The plate closes one side of a tracked pool robot and carries the outer ends of its shafts. Datum: floor under the robot's centre; x travel, y outward, z up, in mm.
- Four hollow frame pins at (±66, 88) and (±100, 42) end at y 184.5. Each has an 8.8 bore with a step at y 178.5, and a 3.9 screw from inside. A guide wheel turns on each upper pin, out to y 184, and only the plate keeps it on.
- Two fixed roller axles, 9.525 diameter, at (±169, 42), end at y 195.9. Each pulls toward the middle with up to 180 N.
- A turning pulley journal, 14 diameter, at (0, 102), ends at y 195 and presses down with up to 60 N.
- Wheel and pulley faces at y 186.8 need 0.7 end play.
- The shell's edge above is an arch from z 45 at the ends to 115 midway.
- Nothing may stand beyond y 230.
- Sun, knocks against pool walls. 40,000 a year.

Three kinds of support must stay in line, so one moulding holds them all. ASA suits the sun, and every feature on the inside draws along y.

Four 8.5 mm spigots stand on the steps in the frame's pins. They fix the plate's distance, and the screws pull straight through them. Small ribs round them start at y 184.8 and keep the guide wheels on.

The axles sit in blind sockets 8.5 mm deep. At 180 N the bearing pressure is 180 / (8.5 x 9.5) = 2.2 MPa. The two axles pull toward each other, so three long ribs run from socket to socket and take that thrust in compression.

The pulley's load would tip its bearing. One rib between the upper spigots and one down to the long ribs brace it. Socket and bearing faces at y 187.5 leave the 0.7 mm end play.

The wall is 2.5 mm, with a shallow arch pressed into its face. The top edge follows the shell with a 0.5 mm gap.

The part in build123d (millimetres):

```python
"""Side plate."""

import math
from build123d import *

DRAFT = 1  # degrees, on the axles' sockets and the pulley's bearing
DEEP_DRAFT = 0.6  # degrees, on the spigots and in bores
THIN = 2.5
RIB_ROOT = 0.7
PILOT = 3.1
BOSS = 8.5
SEAM = [(0, 115), (43, 107), (75, 94), (120, 76), (158, 61), (202, 44)]  # (x, z) of the arch between shell and side plate
SEAM_GAP = 0.5
NOTCH_Y = 189
PLATE_ROWS = [(20, 195, 195.5), (40, 199, 198.8), (60, 199, 201.8), (80, 199, 204), (100, 199, 205.3), (120, 199, 205.8)]  # z, half length, half width
PLATE_LOW, PLATE_CORNER, PLATE_RIB_Z = 24, 10, 7
BRACE_Y = 190  # top of the ribs that hold the pulley's bearing square against the track's pull
ARCH_A, ARCH_B, ARCH_Z, ARCH_Y, ARCH_TILT = 96, 54, 14, 192.4, 8.5  # the shallow arch pressed into each plate
ROLLER_X, ROLLER_Z = 169, 42
TRACK_Y = 160
TRACK_W = 24
BUSH_FLANGE_T = 1.8
AXLE_D = 9.525
AXLE_Y = 196
RUN, END_FLOAT = 0.3, 0.7  # play of the water-lubricated plain bearings: across, and at each end of a roller
PULLEY_Z = 102
JOURNAL_D = 14
GUIDE_X = 66
GUIDE_Z = 88
PLATE_PINS = [(side * x, z) for side in (1, -1) for x, z in ((GUIDE_X, GUIDE_Z), (100, ROLLER_Z))]
PIN_END, PIN_SEAT = TRACK_Y + TRACK_W + 0.5, 6  # a side plate's spigot stands on a step this deep in the pin
SIDES = (1, -1)
BASE = (Align.CENTER, Align.CENTER, Align.MIN)


def lean(height, draft=DRAFT):
    return abs(height) * math.tan(math.radians(draft))


def cone(d, height, mode=Mode.ADD, draft=DRAFT):
    """A boss or hole at the current locations: d across where it starts, narrowing over its height (downward if negative)."""
    Cone(d / 2, d / 2 - lean(height, draft), abs(height), rotation=(180 * (height < 0), 0, 0), align=BASE, mode=mode)


def slab(*rows, at=(0, 0)):
    """A body through rounded rectangles (z, half length, half width, corner radius), straight from one to the next."""
    with BuildPart() as body:
        for z, x, y, r in rows:
            with BuildSketch(Plane.XY.offset(z)):
                with Locations(at):
                    RectangleRounded(2 * x, 2 * y, r)
        loft(ruled=True)
    return body.part


def oval(*rows, at=(0, 0), turn=0):
    """A body through ellipses (z, half axis in x, half axis in y), straight from one to the next."""
    with BuildPart() as body:
        for z, a, b in rows:
            with BuildSketch(Plane.XY.offset(z)):
                with Locations(at):
                    Ellipse(a, b, rotation=turn)
        loft(ruled=True)
    return body.part


def turned(*outline):
    """A body of revolution about Z through (radius, z) or (radius, z, corner radius)."""
    with BuildPart() as body:
        with BuildSketch(Plane.XZ) as section:
            with BuildLine():
                Polyline(*[p[:2] for p in outline], close=True)
            make_face()
            for r, z, round_off in (p for p in outline if len(p) > 2):
                fillet(section.vertices().sort_by_distance((r, z, 0))[0], round_off)
        revolve(axis=Axis.Z)
    return body.part


def inside_corners(part, where=lambda point: True):
    """The edges along which two faces meet in a sharp inside corner, chosen by where their middles lie."""
    sides = {}
    for face in part.faces():
        for edge in face.edges():
            sides.setdefault(edge, []).append((face, edge))

    def sharp(edge, face, other):
        middle = edge @ 0.5
        return where(middle) and face.normal_at(middle).cross(other.normal_at(middle)).dot(edge % 0.5) < -0.4

    return [edge for edge, both in sides.items() if len(both) == 2 and sharp(both[0][1], both[0][0], both[1][0])]


def under_seam(drop=0.0):
    """All that lies under the arch of the side seam."""
    arch = [(-x, z - drop) for x, z in SEAM[:0:-1]] + [(x, z - drop) for x, z in SEAM]
    with BuildPart() as room:
        with BuildSketch(Plane.XZ):
            with BuildLine():
                Spline(*arch)
                Polyline(arch[-1], (arch[-1][0], 0), (arch[0][0], 0), arch[0])
            make_face()
        extrude(amount=215, both=True)
    return room.part


def outward(x, y, z, sides=SIDES):
    """Places on the sides of the robot, each with its Z pointing outward."""
    return [Plane((x, side * y, z), x_dir=(1, 0, 0), z_dir=(0, side, 0)).location for side in sides]


def plate_body(inset=0.0):
    """The outside of the left plate, or the room in it, before the seam is cut."""
    arch = Plane((0, ARCH_Y, ARCH_Z), x_dir=(1, 0, 0), z_dir=(0, math.cos(math.radians(ARCH_TILT)), -math.sin(math.radians(ARCH_TILT))))
    low = PLATE_LOW + inset
    with BuildPart() as body:
        for z, x, y in PLATE_ROWS:
            with BuildSketch(Plane.XY.offset(z)):
                with Locations((0, 150)):
                    RectangleRounded(2 * (x - inset), 2 * (y - inset - 150), PLATE_CORNER - inset)
        loft()
        with BuildSketch(Plane.YZ):  # drafted lower edge
            Polygon((90, low - 3), (NOTCH_Y + 4 - inset / 2, low + 0.2), (215, low + 22.2 + inset / 2), (215, 0), (90, 0), align=None)
        extrude(amount=210, both=True, mode=Mode.SUBTRACT)
        add(arch.location * oval((-inset, ARCH_A + inset / 2, ARCH_B + inset / 2), (5 - inset, ARCH_A + 16 + inset / 2, ARCH_B + 11 + inset / 2)), mode=Mode.SUBTRACT)
    return body.part


def gussets(reach, height, turns):
    with BuildPart() as ribs:
        for turn in turns:
            add(Rot(0, 0, turn) * slab((0, (reach - 3.9) / 2, 0.7, 0.3), (height, (reach - 3.3) / 2, 1, 0.3), at=((reach + 3.9) / 2 - 0.2, 0)))
    return ribs.part


thrust, pins = PIN_END + 0.5 + BUSH_FLANGE_T + END_FLOAT, [outward(x, PIN_END - PIN_SEAT, z, [1])[0] for x, z in PLATE_PINS]
axles, bearing = [outward(side * ROLLER_X, thrust, ROLLER_Z, [1])[0] for side in SIDES], outward(0, thrust, PULLEY_Z, [1])[0]
with BuildPart() as ribs:  # from axle to axle
    for z in (-PLATE_RIB_Z, 0, PLATE_RIB_Z):
        with Locations(*outward(0, thrust + 0.5, ROLLER_Z + z, [1])):
            add(slab((0, ROLLER_X, 0.62, 0.3), (20, ROLLER_X, 0.85, 0.3)))
    with Locations(*outward(0, BRACE_Y, GUIDE_Z, [1])):  # between the upper spigots
        add(slab((0, GUIDE_X, 0.62, 0.3), (20, GUIDE_X, 0.85, 0.3)))
    half = (PULLEY_Z - ROLLER_Z - PLATE_RIB_Z) / 2
    with Locations(*outward(0, BRACE_Y, PULLEY_Z - half, [1])):  # down from the pulley's bearing
        add(slab((0, 0.62, half, 0.3), (20, 0.85, half, 0.3)))
    add(plate_body(THIN / 2), mode=Mode.INTERSECT)
with BuildPart() as bosses:
    with Locations(*axles):  # sockets for the axles
        cone(AXLE_D + 5, 20, draft=-DRAFT)
        with Locations((0, 0, 0.5)):
            add(gussets(12.5, 20, (90, 270)))
    with Locations(*pins):  # spigots that enter the frame's pins
        cone(BOSS, 28, draft=-DEEP_DRAFT)
        with Locations((0, 0, PIN_SEAT + RUN)):
            add(gussets(9, 22, (0, 90, 180)))
    with Locations(bearing):  # outer bearing of the pulley
        cone(JOURNAL_D + 4.4, 20, draft=-DRAFT)
    add(plate_body(THIN / 2), mode=Mode.INTERSECT)
with BuildPart() as bores:
    r, deep = AXLE_D / 2 + 0.05, AXLE_Y - thrust
    with Locations(*axles):
        add(turned((0, 0), (r + 0.6, 0), (r + lean(deep, DEEP_DRAFT), 0.6), (r, deep), (0, deep)))
    with Locations(*pins):
        cone(PILOT + 0.12, 28, draft=DEEP_DRAFT)
    with Locations(bearing):
        cone(JOURNAL_D + RUN + 0.2, 20, draft=DEEP_DRAFT)
    add(plate_body(THIN - 0.2), mode=Mode.INTERSECT)
with BuildPart() as plate:
    add(plate_body())
    add(under_seam(SEAM_GAP), mode=Mode.INTERSECT)
    split(bisect_by=Plane.XZ.offset(-NOTCH_Y), keep=Keep.BOTTOM)
    add(plate_body(THIN), mode=Mode.SUBTRACT)
    add(ribs.part)
    fillet(inside_corners(plate.part, lambda point: abs(point.Z - ROLLER_Z) < PLATE_RIB_Z + 1), RIB_ROOT)
    add(bosses.part)
    fillet(inside_corners(plate.part, lambda point: point.Z > GUIDE_Z - 12 and point.Y > 200), RIB_ROOT)
    add(bores.part, mode=Mode.SUBTRACT)

result = plate.part
```
